One piece has to do three jobs at the left end of a toy's cam shaft: bearing journal, holder for a removable cam, and sprung half of an overload clutch. It must carry 0.11 N·m and slip before 0.23, in both directions.

From the shaft's middle, x outward:
- Steel shaft, 3.5 mm, ending at 13.4; from 6.8 on it has a flat 1.0 mm from the axis.
- Loose gear: cup of radius 7.4 from 0.4 to 6.0, with 16 notches 0.53 mm deep, flanks at 50° to the circle. Its hub, radius 3.2, ends at 6.9.
- Housing bore 10.2 mm, from 9.9 to 14.4.
- Cam stem: 7 mm, tip at 14.4, flats 0.9 below the axis and 2.4 behind it. Below it a tongue 3.6 wide reaches 3.2 from the axis, and 3.95 from 20.8 to the web; its 0.7 barb catches at 15.95. The cam's web lies at 23.0.

100,000 a year.

A springy, slippery plastic can be spring and bearing at once, so this is one acetal moulding.

Eight fingers, about 1 mm thick, reach from 8.3 into the gear's cup, with their tips at 0.7. To slip, each bends in by 0.45 mm over some 6.8 mm, a strain of 1.5 × 1.05 × 0.45 / 6.8² = 1.5 %, which acetal takes repeatedly. The noses have the same 50° flank on both sides, so both directions slip alike, at an estimated 0.17 N·m that tests must confirm. In the notches the fingers are unloaded and don't creep.

Behind them a 10 mm journal runs in the housing and ends at 22.5, half a millimetre short of the cam's web. Its socket copies the stem's flats with 0.02 mm of squeeze on each side, against rattle. A window below takes the barb.

The shaft is pressed into a blind bore 0.08 mm under size. Its floor at 13.4 sets the depth and the flat sets the angle. One millimetre of wall remains to the socket.

CAD program (CadQuery, mm):

```python
"""Clutch hub."""

from math import degrees, radians, tan
import cadquery as cq

DRAFT, PIN_DRAFT = 0.6, 1  # on walls; on bores and posts
WALL, LEAD_IN = 2, 0.4
GRIP = 0.04  # takes the rattle out of the child's snap fit, half of it on each side
CAM_X = 20.8
CAM_T = 4.2
STEM_R = 3.5
STEM_FLAT = -0.9
STEM_SIDE = 2.4
STEM_L = 8.4
TONGUE_W = 3.6
TONGUE_Z = -3.2
TONGUE_CATCH = -4.85
END_PLAY = 0.2
PRESS = 0.08
SHAFT_D = 3.5
SHAFT_L = 26.8
SHAFT_FLAT = 1
JOURNAL_D = 10
COLLAR_D = 12.5
COLLAR_X = 7
CAM_WEB, GATE_ROOM = CAM_X + CAM_T - WALL, 0.5  # the stem seats on its socket's floor, and the cam's web stands clear of the mouth
SOCKET_MOUTH, SOCKET_FLOOR, SOCKET_CATCH = CAM_WEB - GATE_ROOM, CAM_WEB - STEM_L - END_PLAY, CAM_X + TONGUE_CATCH + 0.1
CLUTCH_R = 7.4
CLUTCH_HUB_R = 3.2
FINGERS, FINGER_X, FINGER_R, FINGER_T, FINGER_SLIT, FINGER_CONE = 8, (0.7, 8.3), 7.25, (0.95, 1.05), 1.3, 3
CLUTCH_BITE = 0.45
CLUTCH_FLANK = 50
NOSE_L = 1.6
CLUTCH_BACK = 9.7


def taper(length, angle=DRAFT):
    return length * tan(radians(angle))


def plate(u0, u1, v0, v1, start, end, angle=DRAFT):
    """A rectangle in y and z drawn out along x from start to end; it shrinks by the draft angle on the way."""
    return (
        cq.Workplane("YZ", origin=(start, 0, 0))
        .center((u0 + u1) / 2, (v0 + v1) / 2)
        .rect(u1 - u0, v1 - v0)
        .extrude(end - start, taper=angle)
    )


def cone(r, start, end, angle):
    """A disc drawn out along x from start to end; it shrinks by the draft angle on the way."""
    length = abs(end - start)
    direction = cq.Vector(1 if end > start else -1, 0, 0)
    return cq.Workplane(obj=cq.Solid.makeCone(r, r - taper(length, angle), length, cq.Vector(start, 0, 0), direction))


def key_socket(less=0):
    """The key by which a cam is driven. Its second flat faces the back on both sides, so a cam goes into its own side only."""
    return cone(STEM_R - less, CAM_WEB, SOCKET_FLOOR, PIN_DRAFT).intersect(
        plate(-2 * STEM_R, STEM_SIDE - less, STEM_FLAT + less, 2 * STEM_R, CAM_WEB, SOCKET_FLOOR, PIN_DRAFT)
    )


def clutch_nose():
    """A wedge with the same flank on both sides, which stands out through the clutch's circle."""
    root, tip = CLUTCH_R - 0.6, CLUTCH_R + CLUTCH_BITE
    wide, narrow = (0.25 + taper(CLUTCH_R + CLUTCH_BITE - r, 90 - CLUTCH_FLANK) for r in (root, tip))
    return (
        cq.Workplane("YZ", origin=(FINGER_X[0], 0, 0))
        .polyline([(root, -wide), (tip, -narrow), (tip, narrow), (root, wide)])
        .close()
        .extrude(NOSE_L, taper=5)
    )


def shaft_bore():
    """The cam shaft's section at its ends, with a lead-in."""
    less = PRESS / 2
    bore = (
        cq.Workplane("YZ", origin=(COLLAR_X, 0, 0))
        .circle(SHAFT_D / 2 - less)
        .extrude(SHAFT_L / 2 - COLLAR_X)
        .intersect(plate(-SHAFT_D, SHAFT_D, less - SHAFT_FLAT, SHAFT_D, COLLAR_X, SHAFT_L / 2, 0))
    )
    less, end = -0.3, COLLAR_X + 0.7
    lead_in = cone(SHAFT_D / 2 - less, COLLAR_X, end, 30).intersect(
        plate(-SHAFT_D, SHAFT_D, less - SHAFT_FLAT, SHAFT_D, COLLAR_X, end, 30)
    )
    return bore, lead_in


def socket_window():
    """The cam's barb drops into it."""
    top, bottom = TONGUE_Z + 0.1, -2 * COLLAR_D
    return (
        cq.Workplane("XY", origin=((SOCKET_FLOOR + SOCKET_CATCH) / 2, 0, bottom))
        .rect(SOCKET_CATCH - SOCKET_FLOOR, TONGUE_W + 0.2)
        .extrude(top - bottom)
    )


def make_clutch_hub():
    """The left end of the cam shaft. Eight straight fingers, 2.2 N each, let go of the output gear's greased notches at about 0.17 N m in either direction:
    above the 0.11 that a crouch asks, and below the 0.23 at which the motor stalls. In their notches they are at rest. Origin: the shaft's middle."""
    tip, root = FINGER_X
    inside = FINGER_R - FINGER_T[0]
    inside_cone = FINGER_CONE + degrees((FINGER_T[1] - FINGER_T[0]) / (root - tip))

    # hub, finger crown and journal, as (x, radius)
    hub = (
        cq.Workplane("XY")
        .polyline([
            (COLLAR_X, 0),
            (COLLAR_X, CLUTCH_HUB_R - taper(root - COLLAR_X)),
            (root, CLUTCH_HUB_R),
            (root, inside - taper(root - tip, inside_cone)),
            (tip, inside),
            (tip, FINGER_R),
            (CLUTCH_BACK, FINGER_R - taper(CLUTCH_BACK - tip, FINGER_CONE)),
            (CLUTCH_BACK, JOURNAL_D / 2),
            (SOCKET_MOUTH, JOURNAL_D / 2 - taper(SOCKET_MOUTH - CLUTCH_BACK)),
            (SOCKET_MOUTH, 0),
        ])
        .close()
        .revolve(360, (0, 0, 0), (1, 0, 0))
        .faces(">X")
        .edges()
        .chamfer(LEAD_IN)
    )

    # noses on the fingers, slits between them
    nose = clutch_nose()
    slit = plate(CLUTCH_HUB_R + 1, CLUTCH_R + 1, -FINGER_SLIT / 2, FINGER_SLIT / 2, tip, root)
    for k in range(FINGERS):
        hub = hub.union(nose.rotate((0, 0, 0), (1, 0, 0), k * 360 / FINGERS))
        hub = hub.cut(slit.rotate((0, 0, 0), (1, 0, 0), (k + 0.5) * 360 / FINGERS))

    # the keyed socket for a cam
    channel = TONGUE_W / 2 + 0.2
    channel_z = TONGUE_Z - 0.05 - taper(CAM_WEB - SOCKET_CATCH, PIN_DRAFT)
    socket = key_socket(GRIP / 2).union(plate(-channel, channel, channel_z, 0, CAM_WEB, SOCKET_FLOOR, PIN_DRAFT))
    hub = (
        hub.cut(socket)
        .cut(plate(-channel, channel, -JOURNAL_D, 0, SOCKET_MOUTH, CAM_X - END_PLAY, PIN_DRAFT))
        .cut(socket_window())
    )

    # the shaft is pressed down to the floor of a blind bore
    bore, lead_in = shaft_bore()
    return hub.cut(bore).cut(lead_in)


result = make_clutch_hub()
```
